A sheet metal shrinker grips a flange between toothed jaws and draws them together; this one, made 6,000 a year at two per tool, shares a 42 mm wide, 26.3 mm deep guide with an 18 mm wide partner and must leave a 3 mm gap to it at rest. It is backed by a 30° ramp that lies 21.1 mm behind the sheet's plane on the guide's centre line and 9 mm behind it at the side wall, and it takes 10 kN square to the sheet and 4.3 kN along it. The partner's ramp mirrors this one, and a 6 mm bore centred 19.6 mm behind the sheet's plane relieves the root between them. A spring 6 mm across, 15.3 mm long when fitted, parts the two jaws on an axis 6 mm behind the sheet's plane, and a 1.8 mm wire end enters 6 mm from the side wall, 4.5 mm behind that plane, to carry the jaw and let it slide 1.5 mm inward; spring and wire end both lie midway between the guide's front and rear. Sheet enters from the front, where the guide's corners have 1.5 mm inner radii.

Guide, partner and gap leave a width of 42 − 18 − 3 = 21 mm. The teeth must bite steel sheet without blunting, so the jaw is 100Cr6, hardened to 56 to 60 HRC after milling and drilling, with its sloping back ground afterwards.

The teeth are sharp ridges at 1 mm pitch and 0.5 mm deep. They run front to back, across the push, so they hold the sheet as the jaw slides, and a cutter can pass straight through.

The back follows the 30° ramp, and its deep inner tip is cut off by 1.5 mm to stay out of the ramp's root. The spring sits in a 6.5 mm pocket, 6 mm deep. The wire enters a 2.8 mm hole, 6.5 mm deep, with a countersunk mouth for its bend.

The front edge of the toothed face is chamfered 2 mm to lead the sheet in. The outer front corner is chamfered 1.5 mm to clear the guide's bend.

The model, in CadQuery:

```python
"""Large jaw."""

from math import radians, tan
import cadquery as cq

WIDTH = 42
DRILL_POINT = 0.3  # of the diameter, on a drill of 118 degrees
DEPTH = 25.8
CORNER = 1.5
RAMP = 30
LARGE_W = 21
JAW_H = 9
JAW_TIP = 1.5
TOOTH_PITCH, TOOTH_DEPTH = 1, 0.5  # sharp crests that bite the sheet
JAW_LEAD = 2  # leads the sheet in
POCKET_D, POCKET_DEPTH, POCKET_DROP = 6.5, 6, 6
HOOK_HOLE, HOOK_SINK, HOOK_DEPTH, HOOK_DROP = 2.8, 6, 6.5, 4.5  # the jaws hang and slide on the wire's ends
SLOPE = tan(radians(RAMP))


def blind_hole(d, depth, origin):
    """A hole that ends in the drill's point."""
    return (
        cq.Workplane("XY", origin=origin)
        .polyline([(0, 0), (d / 2, 0), (d / 2, depth), (0, depth + DRILL_POINT * d)])
        .close()
        .revolve(360, (0, 0), (0, 1))
    )


def cartridge_plan(width, depth=DEPTH):
    """The pair of jaws seen from above: the front corners clear the guide's bends."""
    return cq.Sketch().rect(depth, width).vertices("<X").chamfer(CORNER)


def jaw_outline(width):
    outer, inner = WIDTH / 2, WIDTH / 2 - width
    bottom = JAW_TIP - JAW_H - width * SLOPE
    teeth = [
        (outer - i * TOOTH_PITCH / 2, 0 if i % 2 else -TOOTH_DEPTH)
        for i in range(2 * width // TOOTH_PITCH + 1)
    ]
    return [(outer, -JAW_H), *teeth, (inner, bottom), (inner + JAW_TIP / SLOPE, bottom)]


width = LARGE_W

plan = cq.Workplane("XY").placeSketch(cartridge_plan(WIDTH)).extrude(WIDTH, both=True)
lead = (
    cq.Workplane("XZ")
    .center(-DEPTH / 2, 0)
    .polygon(4, 2 * JAW_LEAD)
    .extrude(WIDTH, both=True)
)

wedge = (
    cq.Workplane("YZ")
    .polyline(jaw_outline(width))
    .close()
    .extrude(DEPTH / 2, both=True)
    .intersect(plan)
    .cut(lead)
    .cut(blind_hole(POCKET_D, POCKET_DEPTH, (0, WIDTH / 2 - width, -POCKET_DROP)))
    .copyWorkplane(cq.Workplane("ZX", origin=(0, WIDTH / 2, -HOOK_DROP)))
    .cskHole(HOOK_HOLE, HOOK_SINK, 90, HOOK_DEPTH)
)

result = wedge
```
